Each arm of a heavy drone plugs into an aluminium tube, and this piece holds the tube's inner end between two frame plates.

- Plates: 40 mm apart, face to face, with the tube's axis midway. The upper one is 1.5 mm thick, the lower one 3 mm.
- Each plate has four 4.5 mm holes for M4 screws, 4 and 26 mm outboard of the datum (the inner end of the seat) and 18.5 mm to each side of the axis.
- Tube: 35 mm outside, 33.4 inside, bonded, its end 2 mm outboard of the datum. Leads run out through it.
- The tube must be set to the right angle about its axis while the glue cures. It has a 3.1 mm hole in its side, 26 mm from the datum.
- Load: 71 N upward, 642 mm outboard of the seat's middle, varying in flight.
- Room: 60 mm wide, 35 mm along the axis.
- 240 a year.

The arm's moment is 71 x 0.642 = 46 N m. Across the 42 mm between the plates' middles it becomes a pair of forces of about 1.1 kN, one at each plate, or some 270 N a screw. The piece has to bring those forces from the tube to eight threads and otherwise weigh little.

I mill it from 6061, 40 x 45 x 30 mm. Two cheeks, 8 mm thick, hold the screws at the ends of the seat, where the tube presses hardest. Between them only a 37 mm round neck remains, with a wall of 0.95 mm, which keeps the bond continuous.

The 35.1 mm bore is cut from the outboard end, 28 mm deep. A lip with a 33 mm hole stops the tube and lets the leads through. An M3 thread in the side of the outer cheek takes a screw that enters the tube's hole and sets its angle. The M4 threads are 8 mm deep, two diameters, as suits aluminium.

CAD program (FreeCAD, mm):

```python
"""Root block. Two cheeks on a thin neck. Along z, as the socket that is bonded into it; x is upright in the frame."""

import FreeCAD as App
import Part
from FreeCAD import Vector

PITCH = {3: 0.5, 4: 0.7, 5: 0.8}
GLUE = 0.1  # play of a bonded seat
LEAD_IN = 0.5
BLOCK_X, BLOCK_L, BLOCK_W, BLOCK_H, BLOCK_WAIST, BLOCK_FLANGE, BLOCK_LIP = 143, 30, 45, 40, 41, 8, 2
BLOCK_CHEEK = 8
BLOCK_NECK_D = 37
BLOCK_SCREWS = [(BLOCK_X + x, y) for x in (BLOCK_CHEEK / 2, BLOCK_L - BLOCK_CHEEK / 2) for y in (-18.5, 18.5)]
SOCKET_D = 35
SOCKET_BORE = 33

BLOCK_THREAD, BLOCK_BORE = 8, SOCKET_D + GLUE
# Each hole: its mouth and the direction it is drilled in
BLOCK_HOLES = [(Vector(side * BLOCK_H / 2, y, x - BLOCK_X), Vector(-side, 0, 0)) for side in (-1, 1) for x, y in BLOCK_SCREWS]
CLOCKING_AT = BLOCK_L - BLOCK_CHEEK / 2
CLOCKING_HOLE = (Vector(0, BLOCK_WAIST / 2, CLOCKING_AT), Vector(0, -1, 0))

block = Part.makeBox(BLOCK_H, BLOCK_W, BLOCK_L, Vector(-BLOCK_H / 2, -BLOCK_W / 2, 0))

# Rounded notches between the flanges
notch_w = BLOCK_H - 2 * BLOCK_FLANGE
for y in (-BLOCK_WAIST / 2 - 20, BLOCK_WAIST / 2):
    notch = Part.makeBox(notch_w, 20, BLOCK_L, Vector(-notch_w / 2, y, 0))
    notch = notch.makeFillet(6.5, [e for e in notch.Edges if e.BoundBox.ZLength > BLOCK_L / 2])
    block = block.cut(notch)
block = block.cut(Part.makeCylinder(SOCKET_BORE / 2, BLOCK_L))

# Neck between the cheeks
neck_l = BLOCK_L - 2 * BLOCK_CHEEK
gap = Part.makeBox(BLOCK_H, BLOCK_W, neck_l, Vector(-BLOCK_H / 2, -BLOCK_W / 2, BLOCK_CHEEK))
gap = gap.cut(Part.makeCylinder(BLOCK_NECK_D / 2, neck_l, Vector(0, 0, BLOCK_CHEEK)))
block = block.cut(gap)

# Socket seat with its lead-in
block = block.cut(Part.makeCylinder(BLOCK_BORE / 2, BLOCK_L - BLOCK_LIP, Vector(0, 0, BLOCK_LIP)))
block = block.cut(Part.makeCone(BLOCK_BORE / 2, BLOCK_BORE / 2 + LEAD_IN, LEAD_IN, Vector(0, 0, BLOCK_L - LEAD_IN)))

for point, way in BLOCK_HOLES:
    block = block.cut(Part.makeCylinder(2, BLOCK_THREAD, point, way))
    block = block.cut(Part.makeCylinder((4 - PITCH[4]) / 2, BLOCK_THREAD + 3 * PITCH[4], point, way))
point, way = CLOCKING_HOLE
block = block.cut(Part.makeCylinder(1.5, 6, point, way))

result = block.removeSplitter()
Part.show(result)
```
